In a robot's wrist, this gear turns a drive through a right angle and slows it 5.4 times. Its mate has 54 straight bevel teeth of module 1.5, a profile shift of -0.3 and a face 10 mm wide. All distances run from the point where the two axes cross. Two ball bearings with a 10 mm bore, 6 mm wide, begin at 47 and 97 mm, with a 0.5 mm shim in front of the first. A spur wheel with a 10 mm bore sits from 107 to 127 mm and brings in up to 5.6 N m. The part goes in teeth first through a 20 mm bore. It runs in grease, in both directions. The shop can mill bevel teeth but can't grind them. The yearly need is 2,000.

A ratio of 5.4 against 54 teeth leaves 10 teeth. That few would have weak roots, so a shift of +0.3 thickens them and matches the mate's -0.3. The tip diameter is about 18.1 mm, which passes the 20 mm bore.

Gear and shank are one piece of 16MnCr5, because a root of about 13 mm leaves no room for a bored gear on a 10 mm shaft. The blank is turned, the teeth are milled and case-hardened, and the shank is ground. The teeth are then lapped with their mate. They are cut for 0.06 mm of play, which the shim closes further.

Behind the teeth a 12.6 mm collar lies just under the root, so the cutter runs out freely. It ends at 46.5 mm as the shoulder for the shim. In a plain square corner the grinding wheel would leave a radius, and one of 0.2 mm would hold the shim, whose bore is 10.1 mm, about 0.07 mm off its face. So the wheel runs out in a groove in the shank against the shoulder, 1 mm wide and 0.2 mm deep, turned before hardening. The groove reaches 0.5 mm under the first bearing, which keeps 5.5 mm of its seat. The shank carries both bearings and the wheel on one diameter. A 3 mm cross hole at 117 mm pins the wheel: 5.6 N m across 10 mm is 560 N at each end of the pin.

The model, in FreeCAD:

```python
"""Bevel pinion."""

import math
import FreeCAD as App
import Part
from FreeCAD import Vector


def polar(r, angle, x=0, y=0):
    return x + r * math.cos(math.radians(angle)), y + r * math.sin(math.radians(angle))


SIDES = (1, -1)
LEAD_IN = 0.5
SNUG = 0.01
CROWN_PLAY = 0.06  # of the lapped bevel pairs on their apexes; the shims close it to 0.02
GEAR_SHIM = 0.5  # behind each bevel gear; its thickness is picked at assembly to set the mesh
MODULE, TEETH, SHIFT = 1.5, 10, 0.3
MATE = 54  # the teeth of its mate
BEVEL_FACE = 10
WHEEL_PIN = 117
RELIEF, RELIEF_END = 9.6, 47.5  # a groove against the shim's shoulder, where the grinding wheel runs out: its diameter, and where its sloped end meets the shank
BEVEL_SHANK = [(12.6, 40.8), (12.6, 47 - GEAR_SHIM), (RELIEF, 47 - GEAR_SHIM), (RELIEF, RELIEF_END - 0.2), (10 + SNUG, RELIEF_END), (10 + SNUG, 127), (0, 127)]


def broken(profile):
    """A turned outline (diameter, z) as (radius, z), with its square outside corners chamfered."""
    points, out = [Vector(d / 2, z, 0) for d, z in profile], []
    sense = sum(a.cross(b).z for a, b in zip(points, points[1:] + points[:1]))
    for a, b, c in zip(points[-1:] + points, points, points[1:] + points[:1]):
        come, go = b - a, c - b
        if b.x > 0 and abs(come.dot(go)) < 1e-9 and abs(come.x * come.y) < 1e-9 and come.cross(go).z * sense > 0:
            edge = LEAD_IN if min(come.Length, go.Length) > 3 else 0.3
            out += [b - come * (edge / come.Length), b + go * (edge / go.Length)]
        else:
            out.append(b)
    return [(p.x, p.y) for p in out]


def spun(points):
    """The solid that an outline (radius, z) sweeps round z."""
    corners = [Vector(0, r, z) for r, z in points]
    face = Part.Face(Part.makePolygon(corners + corners[:1]))
    return face.revolve(Vector(0, 0, 0), Vector(0, 0, 1), 360)


def turned(profile):
    return spun(broken(profile))


def bevel_cones():
    """Cone distance, and the pitch, root and tip cones' half angles in radians; stub teeth."""
    pitch, far = math.atan2(TEETH, MATE), MODULE * math.hypot(TEETH, MATE) / 2
    return far, pitch, pitch - math.atan((1 - SHIFT) * MODULE / far), pitch + math.atan((0.75 + SHIFT) * MODULE / far)


def bevel_corner(toe=False):
    """(diameter, z) from the apex, where the tip cone ends at the heel or the toe."""
    far, pitch, _, top = bevel_cones()
    along = (far - BEVEL_FACE * toe) / math.cos(top - pitch)
    return round(2 * along * math.sin(top), 2), round(along * math.cos(top), 2)


def bevel_flank(steps=8):
    """One side of the tooth gap that lies on +x, root to tip, where the spherical involute cuts the plane z = 1."""
    _, pitch, root, top = bevel_cones()
    base = math.asin(math.sin(pitch) * math.cos(math.radians(20)))

    def involute(a):
        if a <= base:
            return 0
        return math.acos(math.cos(a) / math.cos(base)) / math.sin(base) - math.acos(math.tan(base) / math.tan(a))

    # half of the backlash comes off each gear
    half = (math.pi / 2 - 2 * SHIFT * math.tan(math.radians(20)) + CROWN_PLAY / 2 / MODULE) / TEETH - involute(pitch)
    cones = [root + (top - root) * 1.05 * k / steps for k in range(steps + 1)]
    return [polar(math.tan(a), math.degrees(half + involute(a))) for a in cones]


def spline(points):
    curve = Part.BSplineCurve()
    curve.interpolate(points)
    return curve.toShape()


def bevel_teeth(blank):
    """Cuts straight bevel teeth whose apex is the origin; a tooth stands on +x."""
    far, pitch, _, top = bevel_cones()
    middle = Vector(math.sin(pitch), 0, math.cos(pitch))

    def on_ray(x, y, distance):
        ray = Vector(x, y, 1)
        return ray * (distance / ray.dot(middle))

    def gap(distance):
        left, right = [[on_ray(x, s * y, distance) for x, y in bevel_flank()] for s in SIDES]
        clear = on_ray(math.tan(top + 0.03), 0, distance)
        return Part.Wire([spline(left), Part.makeLine(left[-1], clear), Part.makeLine(clear, right[-1]),
                          spline(right[::-1]), Part.makeLine(right[0], left[0])])

    tool = Part.makeLoft([gap(far - BEVEL_FACE - 2), gap(far + 3)], True, True)
    return blank.cut([tool.rotated(Vector(0, 0, 0), Vector(0, 0, 1), (k + 0.5) * 360 / TEETH) for k in range(TEETH)])


def bevel_pinion_profile():
    toe, heel = bevel_corner(True), bevel_corner()
    return [(0, toe[1]), toe, heel, *BEVEL_SHANK]


pinion = turned(bevel_pinion_profile())
cross_hole = Part.makeCylinder(3 / 2, 11, Vector(5, 0, WHEEL_PIN), Vector(-1, 0, 0))
pinion = pinion.cut(cross_hole)
pinion = bevel_teeth(pinion)

result = pinion
Part.show(result)
```
